- Holds the tilting head of a laser cutter out in front of its lift slide, and houses the first tilt motor. Datum: the horizontal tilt axis and the slide's front face.
- Rear: flat aluminium slide plate, 276 mm wide. Front: a round aluminium plate for the tilt reducer, its back at 158.
- Inside, on the axis: a motor 60 square, from 16 to 126, and behind the front plate 32 mm of reducer, 90 in diameter.
- The motor's two sockets face sideways, at 41 and 71. With their plugs they reach 79 and 91 from the axis. Fingers must turn the plugs' nuts.
- Three outside ribs, 12 thick, stand at the top and 120° either way.
- Load: about 20 kg (estimate), centred at 330, under its weight and 1 g sideways; 1.9 N m x 100 x 0.7 = 133 N m of peak tilt torque.
- The nozzle must hold contours within 0.1 mm per metre.
- Smoke and metal dust. 100 a year.

Stiffness decides here, not strength. Weight and side force each give 20 x 9.81 x 0.33 = 65 N m, together 92. At the weakest section, beside the window, that is 92,000 x 85 / 9.1 million mm⁴ = 0.9 MPa.

So I take a tube wider than the motor needs: 160 mm outside with a 10 mm wall. At a given wall, bending stiffness grows with the cube of the diameter, and where it is closed, a round tube also resists the tilt torque well. It is a sawn length of 6061-T6, 158 long, welded at both ends.

The plugs reach past the inner radius of 70, so the side facing them needs a window. It is 90 long and 66 high with 18 mm corners, and its middle lies at 56, between the two sockets. The nearest rib starts 34.8 below the axis, so the window's half height of 33 is about all there is. It is milled after welding.

The part in FreeCAD (millimetres):

```python
"""Drum. x runs forward along the tilt axis, and the slide's front face lies at x = 290; z is up, and the motor's sockets face +y."""

import FreeCAD as App
import Part
from FreeCAD import Vector

SLIDE_X = (250, 290)
DRUM_D = 160
DRUM_T = 10
DRUM_END = 448
DRUM_PLATE_T = 18
PX = Vector(1, 0, 0)


def mid(span):
    return (span[0] + span[1]) / 2


SERVO = {3000: (130, 145, 9, 110, 6, 12, 24, 55, 208, 90), 1500: (130, 145, 9, 110, 6, 12, 24, 55, 156, 90),
         750: (80, 90, 6.6, 70, 3, 8, 19, 35, 150, 76), 200: (60, 70, 5.5, 50, 3, 7.5, 14, 30, 110, 56)}


def servo_sockets(watts):
    """The mouths of the power socket and the encoder socket."""
    square, length, encoder = SERVO[watts][0], *SERVO[watts][8:]
    return [(0, 0.65 * square, z) for z in (-0.5 * length, 0.45 * encoder - length)]


WAVE_DEPTH = 50
PLUG_WINDOW, PLUG_WINDOW_R, PLUG_WINDOW_X = (90, 66), 18, round(DRUM_END + DRUM_PLATE_T - WAVE_DEPTH + mid([z for _, _, z in servo_sockets(200)]))

start = Vector(SLIDE_X[1], 0, 0)
length = DRUM_END - SLIDE_X[1]
drum = Part.makeCylinder(DRUM_D / 2, length, start, PX)
drum = drum.cut(Part.makeCylinder(DRUM_D / 2 - DRUM_T, length, start, PX))

# finger and thumb reach the coupling nuts of the motor's plugs
window = Part.makeBox(PLUG_WINDOW[0], DRUM_D, PLUG_WINDOW[1],
                      Vector(PLUG_WINDOW_X - PLUG_WINDOW[0] / 2, 0, -PLUG_WINDOW[1] / 2))
corners = [e for e in window.Edges if e.BoundBox.YLength > DRUM_D / 2]
window = window.makeFillet(PLUG_WINDOW_R, corners)
drum = drum.cut(window)

result = drum
Part.show(result)
```
